- Drive axle of a small friction toy. It joins two floor wheels and a gear, which must all turn together.
- Positions along the axle in mm from the toy's middle plane:
  - round plastic bearing, 2.8 bore, 5.2 to 9 left;
  - gear with a 1.86 square hole, from 9 right to 0.1 left; the axle must stop it at 0.1 left. The gear's own sleeve runs in the right-hand bearing, which ends 9 right;
  - wheels with blind 1.86 square holes, from 9.2 to 13 on each side.
- The tyres' middles are 12 out.
- Worst case: one wheel alone takes 30 N from the floor and passes 0.22 Nm to the gear.
- Gear and wheels are nylon, pushed on by hand tools.
- Indoor use; 200,000 a year.

Torque through three plastic hubs calls for a shape and not a press fit alone, so the axle is square wherever something is pushed on. The squares are 1.9 mm, 0.04 mm over the holes, which is a light push fit in nylon.

Between 0.1 and 9.2 mm left the axle is round, 2.6 mm across, and runs in the bearing with 0.2 mm to spare. The step from round to square is the shoulder that stops the gear.

The load is worst just outside a bearing, 3 mm from the tyre's middle. There 90 Nmm of bending gives 79 MPa on the flats, and 220 Nmm of torque gives 154 MPa of shear. Together that is about 280 MPa, below the 350 MPa or so at which drawn low-carbon wire yields.

The axle is therefore steel wire, 26 mm long. The long square is formed in the heading die and the short one is trimmed, then the axle is zinc plated. The ends taper over 0.5 mm to find the blind holes.

The part in CadQuery (millimetres):

```python
"""Axle. Z runs left from the toy's middle plane. Round where it runs in the left-hand bearing; squares with pointed ends drive the gear and both wheels."""

import cadquery as cq

AXLE_D = 2.6
AXLE_L = 26
AXLE_SQUARE = 1.9
END_FLOAT = 0.2
AXLE_GEAR = (-6.2, 0.1)
CASE_HUB = 9


def square_bar(side, low, high):
    """The waste around a square length of the axle."""
    return (
        cq.Workplane("XY", origin=(0, 0, low))
        .rect(2 * AXLE_D, 2 * AXLE_D)
        .rect(side, side)
        .extrude(high - low)
    )


AXLE_BLANK = (
    cq.Workplane("XY")
    .circle(AXLE_D / 2)
    .extrude(AXLE_L / 2, both=True)
    .faces("<Z or >Z")
    .edges()
    .chamfer(0.5)
)

axle = (
    AXLE_BLANK
    .cut(square_bar(AXLE_SQUARE, -AXLE_L / 2, AXLE_GEAR[1]))
    .cut(square_bar(AXLE_SQUARE, CASE_HUB + END_FLOAT, AXLE_L / 2))
)

result = axle
```
